The motor and electrical box of a wire saw stand on a steel deck, and this part shelters them in front, above and behind from rain and slurry; separate side walls are welded into its ends, 614 mm apart over all. Take the right end, the front face and the deck's underside as datums. The deck's edges lie 2.5 and 577.5 mm back. A steel bar, its top 363.5 mm up, carries the cover; an M16 lifting eye clamps it there, 243 mm from the right and 189 mm back. At the front, a belt housing 290 mm high passes through, and the deck itself runs on forward as far as 231 mm from the right. The box behind reaches 577.5 mm back and 362.5 mm up. Crews lift the cover off for service. 200 a year.

Front, top and back can be one strip of sheet, so rain finds no seam on top. It is 1.5 mm stainless 304, light enough to lift off and with no paint for grit to chip. At 200 a year, a press brake beats any forming tool.

Three bends make it: two form a slope, 55 mm deep and 27 mm high, along the front top edge, and one turns the back down. It is 580 mm deep and 365 mm high, so it drops over the deck with 1 mm to spare in front and behind, and its top rests on the bar. A 17 mm hole lets the lifting eye through, which then holds the cover without screws of its own on top.

The front is cut away for 233 mm from the right end and to 291.5 mm up. That leaves 1.5 mm over the belt housing and 2 mm beside the deck. The opening's corner is rounded to 6 mm.

The model, in build123d:

```python
"""Main cover. x runs to the left, y back and z up; the right end is at x = -225, the front face at y = 0 and the deck's underside at z = 420."""

import math
from build123d import *

deck_z = 420
eye_x = 18
eye_y = 189
skin = 1.5
cover_right, cover_left, cover_back, cover_top = -225, 389, 580, 785
cover_line = [(0, deck_z), (0, 758), (55, cover_top), (cover_back, cover_top), (cover_back, deck_z)]
shroud_top = 710


def corner(a, b, c, radius):
    """Start, middle and end of the arc that rounds the corner b."""
    u, v = (a - b).normalized(), (c - b).normalized()
    half = math.radians(u.get_angle(v)) / 2
    run = radius / math.tan(half)
    return [b + u * run, b + (u + v).normalized() * (radius / math.sin(half) - radius), b + v * run]


def outline(corners):
    """A flat face through corners (u, v); a third number rounds that corner."""
    area = sum(a[0] * b[1] - a[1] * b[0] for a, b in zip(corners, [*corners[1:], corners[0]]))
    corners = corners if area > 0 else corners[::-1]
    p = [Vector(*c[:2]) for c in corners]
    turns = [corner(p[i - 1], p[i], p[(i + 1) % len(p)], c[2]) if len(c) > 2 else [p[i]] for i, c in enumerate(corners)]
    edges = []
    for this, following in zip(turns, turns[1:] + turns[:1]):
        if len(this) == 3:
            edges.append(Edge.make_three_point_arc(*this))
        if (this[-1] - following[0]).length > 1e-6:
            edges.append(Edge.make_line(this[-1], following[0]))
    return Face(Wire(edges))


def fold_lines(line, t, r):
    """Both faces of a bent sheet: the line itself, and the face t to its left (right, if negative); r is the inner radius."""
    p = [Vector(*c) for c in line]
    ways = [(b - a).normalized() for a, b in zip(p, p[1:])]
    near, far = [], []
    for point, u, v in zip(p, ways[:1] + ways, ways + ways[-1:]):
        other = point + Vector(-u.Y - v.Y, u.X + v.X) * (t / (1 + u.dot(v)))
        turn = u.cross(v).Z * t
        radii = ((), ()) if abs(turn) < 1e-9 else ((r + abs(t),), (r,)) if turn > 0 else ((r,), (r + abs(t),))
        near.append((point.X, point.Y, *radii[0]))
        far.append((other.X, other.Y, *radii[1]))
    return near, far


def folded(line, t, r):
    near, far = fold_lines(line, t, r)
    return outline(near + far[::-1])


def drilled(d, places, depth):
    """Holes that run from each place along its -z."""
    with Locations(*places):
        Cylinder(d / 2, depth, align=TOP, mode=Mode.SUBTRACT)


TOP = (Align.CENTER, Align.CENTER, Align.MAX)

with BuildPart() as part:
    extrude(Plane.YZ.offset(cover_right) * folded(cover_line, -skin, 2), cover_left - cover_right)
    extrude(Plane.XZ * outline([(cover_right - 1, 0), (8, 0), (8, shroud_top + 1.5, 6), (cover_right - 1, shroud_top + 1.5)]), 5, both=True, mode=Mode.SUBTRACT)
    drilled(17, [Pos(eye_x, eye_y, cover_top)], skin)

result = part.part
```
